Close off the lower end of the robot's vertical axis. A screw turns inside at up to 3,000 rpm, and fingers and dropped parts should stay out.

Looking at the end, with x from the centreline and z from the back face: the base is 102 wide and its side walls run from z 0 to 45. The cover above them is 79 wide at z 57.5 to 61.5, then slopes in to 54 wide at its flat front, z 66. A bearing block sits flush with the end and offers M4 threads, 6.5 deep, at x ±16, z 20 and 48. The screw's tip stops 7 mm inside the end face. A tool plate passes in front at z 70.

No load except knocks. It is in plain sight and close to people's hands. Quantity is 200 a year.

Since the screw ends 7 mm inside, a flat plate does the job, with no recess. It is laser-cut from 4.76 mm 5052-H32 sheet, tumbled to take off the edges and anodised. At 200 a year there is no tool to pay for.

The outline follows the base and the cover: 102 mm wide up to z 45, then in to 79 mm at z 57 and up to the flat at z 66. Nothing stands out beyond the axis, and the tool plate keeps its 4 mm. The corners have radii from 1.5 to 4 mm, because people reach past them.

Four 4.5 mm holes take M4 button screws into the bearing block. An M4×10 leaves 5.2 mm in the thread, within the 6.5 mm available. At this thickness the plate needs no fixing to the thin walls of the base.

The part in build123d (millimetres):

```python
"""Z end cap."""

import math
from types import SimpleNamespace as Sizes
from typing import NamedTuple
from build123d import *

PLATE = 12.7
CAP = 4.76
LARGE = Sizes(
    half=67.5, wall=4, wall_top=51, floor=4, channel=24, seat=30, deck=7, shoulder=2, web=2.5, column=49.5,
    side_grooves=[(13, 25, 0.8), (29, 30.6, 0.7)],
    top=87, cover_flat=35, cover_half=56, cover_edge=81, cover_lip=75, cap_shoulder=71, cover_screw=(4, 21, 10),
    rib_x=31, rib_under=71,  # under the cover
    wing_in=60, wing_out=73, wing_under=54, wing_top=89, shelf=68, body=58, belly=18.5, carriage=126,
    home=-68,  # the home sensor, from the far limit
    axis=44, rail_x=36, block_y=(-33.5, 33.5), sensor_z=30, flag=97, flag_y=-17, flag_z=49, flag_high=18,
    housing=65.7, chamber=38, ear=44, ear_top=42, post=30, tongue=22, keel=19,
    foot_screw=5, foot_y=(14, 52), motor_screws=(16.5, 19), drive_end=15, past_locknut=1, nut_screws=(45, 135, 225, 315),
    bumpers=[(-10, 74), (10, 74)], bumper=Sizes(d=16, short=15, long=20), clips=(200, 320, 440, 560),
    rail=Sizes(half=7.5, high=12.5, waist=2, pitch=60, screw=4, length=16, sunk=5.3),  # size 15 profile rail
    block=Sizes(half=17, under=4.5, top=24, length=56.8, steel=40, holes=(13, 13), thread=6, screw=12, sunk=7))
SMALL = Sizes(
    half=51, wall=3, wall_top=45, floor=5, channel=21.5, seat=14, deck=14, shoulder=1.5, rib=36,
    side_grooves=[(7, 9.5, 0.6), (21, 28, 0.6)],
    top=66, cover_flat=27, cover_half=39.5, cover_edge=61.5, cover_lip=57.5, cap_shoulder=45, cover_screw=(3, 13.5, 9),
    rib_x=23, rib_under=57,  # under the cover
    wing_in=43, wing_out=55, wing_under=46.5, wing_top=70, shelf=55, body=42.8, belly=15, carriage=90,
    home=50,  # from the top limit: Z homes upward, and its flag covers the home sensor until the top limit has tripped
    axis=34, rail_x=29, block_y=(-26, 20), sensor_z=5, flag=55, flag_y=-3, flag_z=33, flag_high=27,
    housing=33, chamber=30, ear=43, ear_top=45, post=22, tongue=20, keel=10,
    foot_screw=4, foot_y=(7, 25), motor_screws=(16, 16), drive_end=38, past_locknut=5, nut_screws=(0, 45, 135, 180),
    bumpers=[(-36, 38), (36, 38)], bumper=Sizes(d=12, short=10, long=18), clips=(150, 205, 260),
    rail=Sizes(half=6, high=8, waist=1, pitch=25, screw=3, length=10, sunk=4.5),  # size 12 miniature rail
    block=Sizes(half=13.5, under=3, top=13, length=34.7, steel=22, holes=(10, 7.5), thread=4, screw=25, sunk=6))
SIZE = {"large": LARGE, "small": SMALL}
END_BLOCK = 20
CRUSH = 0.7  # the fixed bearings beyond their seat: a matched pair may be 0.5 narrow (ISO 492), and is still clamped
CAP_LOW, CAP_FOOT, CAP_HIGH, GUIDE_CAP_HIGH, Z_CAP_SCREWS = (56, 22), (55, 6.5), (26, 79.5), (16, 79.5), (16, 14)
Y_STANDOFFS = (17, 40)  # under the Y bumpers: at a stop the Z module is still 5.5 from the base beside it
Z_BACK_Y = 239.5
X_STROKE, Y_STROKE, Z_STROKE, TRIP = 600, 500, 200, 1  # a limit sensor trips just beyond the stroke, 5 to 6 before the bumper
SPAN, X_LENGTH, Y_LENGTH, Z_LENGTH = 760, 860, 810, 385
X_AT, Y_AT, Z_AT = 300, 436, 216  # each carriage's middle from the motor end of its base
BEAM_HIGH, BEAM_SETBACK, BEAM_START = 162, 15, -36
X_REAR = CAP + X_LENGTH
SADDLE_Y, SADDLE_TOP = X_REAR - X_AT, LARGE.wing_top + PLATE
BEAM_Y, BEAM_TOP = SADDLE_Y - LARGE.carriage / 2 + BEAM_SETBACK, SADDLE_TOP + BEAM_HIGH
BEAM_Z, Z_X = BEAM_TOP - LARGE.half, BEAM_START + Y_AT
Z_BACK, Z_TOP = BEAM_Y - LARGE.wing_top - PLATE, BEAM_Z + Z_BACK_Y


def module(size, length, stroke, at, origin, across, up, standoffs=(0, 0)):
    s = SIZE[size]
    first = s.housing - CRUSH + standoffs[0] + s.bumper.short + s.carriage / 2
    last = length - END_BLOCK - (standoffs[1] + s.bumper.short if standoffs[1] else s.bumper.long) - s.carriage / 2
    limits = [round((first + last) / 2 + s.flag_y + k * (stroke / 2 + TRIP + s.flag / 2), 1) for k in (-1, 1)]
    home = limits[s.home < 0] + s.home
    rail = (round(s.housing + 6), length - END_BLOCK - 2)
    count = int((rail[1] - rail[0] - 12) // s.rail.pitch) + 1
    return Sizes(size=size, s=s, length=length, at=at, travel=(round(first - at, 2), round(last - at, 2)), rail=rail, standoffs=standoffs,
                 rail_holes=[sum(rail) / 2 + (k - (count - 1) / 2) * s.rail.pitch for k in range(count)],
                 sensors=(limits[0], home, limits[1]), place=Location(Plane(origin, across, up)))


MODULE = {"X": module("large", X_LENGTH, X_STROKE, X_AT, (0, X_REAR, 0), (-1, 0, 0), (0, 0, 1)),
          "Guide": module("large", X_LENGTH, X_STROKE, X_AT, (SPAN, X_REAR, 0), (-1, 0, 0), (0, 0, 1)),
          "Y": module("large", Y_LENGTH, Y_STROKE, Y_AT, (BEAM_START, BEAM_Y, BEAM_Z), (0, 0, -1), (0, -1, 0), Y_STANDOFFS),
          "Z": module("small", Z_LENGTH, Z_STROKE, Z_AT, (Z_X, Z_BACK, Z_TOP), (-1, 0, 0), (0, -1, 0))}
PLUS_Y = (0, 1, 0)
MINUS_Y = (0, -1, 0)
PITCH = {3: 0.5, 4: 0.7, 5: 0.8, 6: 1, 8: 1.25, 12: 1.5}
TAP_DRILL = {3: 2.5, 4: 3.3, 5: 4.2, 6: 5, 8: 6.8, 12: 10.5}
CLEARANCE = {3: 3.4, 4: 4.5, 5: 5.5, 6: 6.6, 8: 9}
COUNTERBORE = {3: 6, 4: 8, 5: 9.5, 6: 11, 8: 14}
RUN_OUT, REAM_STOCK = 3, 0.2  # pitches drilled past a blind thread; what a reamer takes


class Holes(NamedTuple):
    """Like holes: their mouths, the way they are drilled, and their depth at the full size."""
    kind: str
    d: float
    at: list
    into: tuple
    depth: float
    through: bool
    bore: tuple = (0, 0)
    sink: float = 0


def clear(m, at, into, depth, sunk=0, countersunk=False):
    return Holes("drill", CLEARANCE[m], at, into, depth, True, (COUNTERBORE[m], sunk), round(2.24 * m + 0.1, 1) * countersunk)


def drill(*sets):
    """Cuts sets of holes in the part that is being built."""
    for h in sets:
        r, past = h.d / 2, 0.2 * h.through
        mouth = h.sink / 2 or (r + 0.3 if h.kind == "ream" else r)
        side = [(h.bore[0] / 2, 0), (h.bore[0] / 2, h.bore[1]), (r, h.bore[1])] if h.bore[1] else [(mouth, 0), (r, mouth - r)][:1 + (mouth > r)]
        side.append((r, h.depth + past))
        if not h.through:
            core, more = (TAP_DRILL[h.d] / 2, RUN_OUT * PITCH[h.d]) if h.kind == "tap" else ((round(h.d) - REAM_STOCK) / 2, 1)
            side += [(core, h.depth), (core, h.depth + more)]
        tool = turned([(0, 0), *side, (0, side[-1][1])])
        with Locations(*[Plane(p, z_dir=h.into) for p in h.at]):
            add(tool, mode=Mode.SUBTRACT)


def rounded(corners):
    """The runs of a closed outline through corners (x, y) or (x, y, radius): lines (a, b) and arcs (a, middle, b)."""
    turns = []
    for before, corner, after in zip([corners[-1], *corners], corners, [*corners[1:], corners[0]]):
        p, radius = Vector(*corner[:2]), sum(corner[2:])
        a, b = (Vector(*before[:2]) - p).normalized(), (Vector(*after[:2]) - p).normalized()
        half = math.radians(a.get_angle(b)) / 2
        back, bulge = radius / math.tan(half), radius / math.sin(half) - radius
        turns.append((p + a * back, p + (a + b).normalized() * bulge, p + b * back) if radius else (p,))
    runs = []
    for turn, following in zip(turns, [*turns[1:], turns[0]]):
        runs += [turn] * (len(turn) == 3) + [(turn[-1], following[0])] * ((turn[-1] - following[0]).length > 1e-6)
    return runs


def outline(corners):
    with BuildSketch() as sketch:
        with BuildLine():
            for run in rounded(corners):
                ThreePointArc(*run) if len(run) == 3 else Line(*run)
        make_face()
    return sketch.sketch


def flipped(half):
    return [(-x, *rest) for x, *rest in reversed(half)]


def symmetric(half):
    return [*half, *flipped(half)]


def turned(corners):
    """A solid about z, from corners (radius, z)."""
    with BuildPart() as part:
        revolve(Plane.XZ * outline(corners), Axis.Z)
    return part.part


def along(corners, start, end, mode=Mode.ADD):
    """Extrudes a section (x, z) along y."""
    extrude(Plane.XZ.offset(-start) * outline(corners), end - start, dir=PLUS_Y, mode=mode)


def square_of(half_x, half_z, x, y, z):
    return [(x + i * half_x, y, z + k * half_z) for i, k in ((-1, -1), (1, -1), (1, 1), (-1, 1))]


def cap_outline(s):
    return symmetric([(s.half, 0, 3), (s.half, s.cap_shoulder, 4), (s.cover_half, s.cover_lip - 0.5, 3.5), (s.cover_half, s.cover_edge, 1.5), (s.cover_flat, s.top, 4)])


def cap_screws(name):
    """Where a cap's M4 screws go into the end block, and its M5 screws into the base."""
    if name == "Z":
        return [(x, z) for x, _, z in square_of(*Z_CAP_SCREWS, 0, 0, SMALL.axis)], []
    if name == "Guide":
        return symmetric([GUIDE_CAP_HIGH]), [CAP_LOW, *symmetric([CAP_FOOT])]
    return symmetric([CAP_HIGH]), symmetric([CAP_LOW])


def cap_holes(name):
    return {m: clear(m, [(x, CAP, z) for x, z in at], MINUS_Y, CAP) for m, at in zip((4, 5), cap_screws(name)) if at}


name = "Z"

with BuildPart() as part:
    along(cap_outline(MODULE[name].s), 0, CAP)
    drill(*cap_holes(name).values())

result = part.part
```
